- One of two floats that carry a 27 kg survey boat plus 5 kg of instruments: 16 kg each, with at least 10 kg in reserve.
- Datum: the float's axis; lengths run aft from the forward strut shank.
- Two parallel 20 mm shanks pass right through at 0 and 368 mm. Each has a 32 mm shoulder bearing 131 mm from the axis. On the far side, a 28 mm rubber ring, a 30 mm washer and an M8 button head must stay inside the float's outline.
- Lifting the boat by a nose puts 23 N·m into a shank.
- A flooded tail slides over the after end from 789 mm: bore 171.4 mm, wall 3.5 mm, its mouth slit lengthwise for 42 mm. A 36 mm band, 0.8 mm thick, grips it at 810 mm. A 12 mm pin, parallel to the shanks, crosses at 856 mm and brings 48 N of thrust.
- Room: 450 mm forward; 890 mm aft.
- Fresh water, gravel and sun. 120 a year.

A long, closed, knock-resistant shell at 120 a year suits rotational moulding in HDPE. The wall is 3 mm.

The body is 180 mm across, flush with the banded tail, and 1,273 mm long with a 120 mm elliptical nose. It displaces about 31 litres, nearly twice the 16 kg load.

Two tapered bosses rise to the shank shoulders and end in flats about 36 mm across. Opposite them, wells 14 mm deep hide the screw heads. The mould opens along the shanks, so both features draw. Each shank is held over 207 mm, and 23 N·m becomes about 110 N at each end.

I avoid core pins. The skin is moulded plain, then drilled 25 mm for shank pipes and 16 mm for a pin pipe, which are welded in to keep it watertight.

The after end steps down to a 171.2 mm land under the band, then to a 169.2 mm neck that slips easily into the tail. A 20.5 mm hole in the end takes a drain.

CAD program (FreeCAD, mm):

```python
"""Float. z runs aft along its axis, from 6 mm ahead of the forward shank. Moulded as a plain skin with no cores, then drilled for three lengths of pipe, which are hot-gas welded in at both ends. The mould's vent becomes the drain, through which each float is tried at 0.1 bar."""

import math
import FreeCAD as App
import Part
from FreeCAD import Vector

bracket_ys = (0, 380)
bracket_t = 26
pocket_depth = 19
knuckle_t = 21
bush_flange_t = 1.5
pocket_floor = bracket_t / 2 - pocket_depth
strut_inset = pocket_floor + bush_flange_t + knuckle_t / 2
strut_ys = (bracket_ys[0] + strut_inset, bracket_ys[1] - strut_inset)
liner_d = 25
pin_liner_d = 16
float_r = 90
float_wall = 3
float_nose, nose_l = -385, 120
float_step, land_to, float_end, land_r, neck_r = 794, 826, 888, 85.6, 84.6  # the tail's slit mouth springs to the land; the neck is 1% under its bore
boss_reach, boss_tip_d, boss_taper = 131, 46, 11
well_d, well_depth, well_round = 38, 14, 4.5  # the tie screw's head lies in a well of the bilge
float_drain_r = 58
tunnel_l = boss_reach + float_r - well_depth
tail_pin_y = 862
tail_from = float_step + 1
slit_l = 42
along_x, along_z = Vector(1, 0, 0), Vector(0, 0, 1)


def tan(degrees):
    return math.tan(math.radians(degrees))


float_drain = Vector(-float_drain_r, 0, float_end)
float_holes = [
    *((Vector(x, 0, y), along_x, liner_d) for y in strut_ys for x in (boss_reach, boss_reach - tunnel_l)),
    *((Vector(way * neck_r, 0, tail_pin_y), along_x, pin_liner_d) for way in (1, -1)),
    (float_drain, along_z, 20.5),
]


def bores(holes):
    return [Part.makeCylinder(d / 2, 12, place - way * 6, way) for place, way, d in holes]


def rounded_line(corners):
    """Edges in the XZ plane through corners given as (x, z, radius)."""
    points = [Vector(x, 0, z) for x, z, _ in corners]
    edges, start = [], points[0]
    for i in range(1, len(points) - 1):
        corner, radius = points[i], corners[i][2]
        end = after = corner
        if radius:
            back = (points[i - 1] - corner).normalize()
            ahead = (points[i + 1] - corner).normalize()
            half = back.getAngle(ahead) / 2
            end = corner + back * (radius / math.tan(half))
            after = corner + ahead * (radius / math.tan(half))
            middle = corner + (back + ahead).normalize() * (radius / math.sin(half) - radius)
        edges.append(Part.LineSegment(start, end).toShape())
        if radius:
            edges.append(Part.Arc(end, middle, after).toShape())
        start = after
    edges.append(Part.LineSegment(start, points[-1]).toShape())
    return edges


def float_body(wall=0):
    """Along z, with the bosses toward x; with a wall, the room inside."""
    r, land, neck, shoulder = float_r - wall, land_r - wall, neck_r - wall, float_nose + nose_l
    nose = Part.Ellipse(Vector(0, 0, float_nose + wall), Vector(r, 0, shoulder), Vector(0, 0, shoulder))
    section = [nose.toShape(0, math.pi / 2)] + rounded_line([
        (r, shoulder, 0),
        (r, float_step - 8 - wall * 0.3, 8 - wall),
        (land, float_step - 1 - wall * 0.3, 6 + wall),
        (land, land_to, 0),
        (neck, tail_from + slit_l, 0),
        (neck, float_end - wall, 8 - wall),
        (0, float_end - wall, 0),
        (0, float_nose + wall, 0),
    ])
    body = Part.Face(Part.Wire(section)).revolve(Vector(0, 0, 0), along_z, 360)

    tip, length = boss_tip_d / 2 - wall * (1 + tan(boss_taper)), boss_reach - float_r + 20
    tip_r = tip + wall * tan(boss_taper) * 2
    tip_x = boss_reach - wall
    body = body.fuse([
        Part.makeCone(tip_r + length * tan(boss_taper), tip_r, length, Vector(tip_x - length, 0, y), along_x)
        for y in strut_ys
    ])
    body = body.makeFillet(6 - wall, [e for e in body.Edges if abs(e.CenterOfMass.x - tip_x) < 0.01])
    roots = [e for e in body.Edges if e.CenterOfMass.x > r - 12 and isinstance(e.Curve, Part.BSplineCurve)]
    body = body.makeFillet(8 + wall, roots)

    well = well_d / 2 + wall * (1 - tan(boss_taper))
    well_x = boss_reach - tunnel_l + wall
    body = body.cut([
        Part.makeCone(well + 2 * well_depth * tan(boss_taper), well, 2 * well_depth, Vector(well_x - 2 * well_depth, 0, y), along_x)
        for y in strut_ys
    ])
    rims = [e for e in body.Edges if e.CenterOfMass.x < 12 - r and isinstance(e.Curve, Part.BSplineCurve)]
    body = body.makeFillet(6 - wall, rims)
    floors = [e for e in body.Edges if abs(e.CenterOfMass.x - well_x) < 0.01 and isinstance(e.Curve, Part.Circle)]
    return body.makeFillet(well_round + wall, floors)


shell = float_body().cut(float_body(float_wall))
shell = shell.cut(bores(float_holes))

result = shell
Part.show(result)
```
